Sixteen of these a year hold the rubber buffers that stop a simulator's control columns. A column, 50 mm square, swings fore and aft through a 170 mm slot in a 5 mm steel floor, about a pivot 275 mm below the floor's underside. The floor lies on joists, and one of them begins 15 mm beyond the slot's front end. At each end of the slot a buffer faces the column, below the floor. It is 40 mm across and 30 mm long, and has an M8 stud 10 mm long. The holder's buffer face must be level with the slot's end, so that the column is caught at about 6.5°. The column's drive can press with 430 Nm about the pivot.

I hang a flat plate from the floor's underside at the slot's end, 140 mm wide, 64 mm high and 8 mm thick, with its top edge welded to the floor. The buffer sits in its middle, 32 mm down, so the 40 mm rubber has 12 mm free above and below, including room for the weld above it. Both faces need a weld, as the column's push would tear open one that is only behind. The joist leaves 7 mm behind a front holder, too little for a torch, so I have the holders welded on before the floor goes on its joists. A 4 mm weld behind them still passes the joist by 3 mm as the floor comes down.

There the buffer is 243 mm from the pivot. If one stop took the whole 430 Nm, it would see 1.8 kN. That bends the plate at its top edge with 57 Nm. The load spreads at 45° from the buffer to 104 mm of that edge, so the 8 mm S235 section sees about 51 MPa.

The 5 mm floor, also S235, is the weak place, and sets the plate's width. It takes 61 Nm about its own middle. Under a plate only 64 mm wide that would be 229 MPa, with 6 more from the thrust: all of the 235 MPa at which it yields. Under 140 mm the load reaches the full 104 mm of floor, which sees about 145 MPa, and the plate's ends lie 14 mm past each side of the 112 mm wide slot, on unbroken floor.

A single M8 thread through the centre takes the stud; its last 2 mm stick out behind, and at the front end still clear the joist by 5 mm. A long edge must go up; as the hole is central, either long edge will do, and either face. It's laser-cut, then drilled and tapped.

CAD program (OpenSCAD, mm):

```openscad
// Column stop, drawn lying on its back: its middle is on the z axis, and its buffer face at z = 8.

$fn = 96;

THREAD = 8;  // M8, stands at its major diameter
COLUMN_STOP = 64;  // high
COLUMN_STOP_W = 140;  // along the floor, which would yield over a width of 64
COLUMN_STOP_T = 8;
eps = 0.01;

difference() {
    translate([-COLUMN_STOP_W / 2, -COLUMN_STOP / 2, 0])
        cube([COLUMN_STOP_W, COLUMN_STOP, COLUMN_STOP_T]);
    translate([0, 0, -eps])
        cylinder(d = THREAD, h = COLUMN_STOP_T + 2 * eps);
}
```
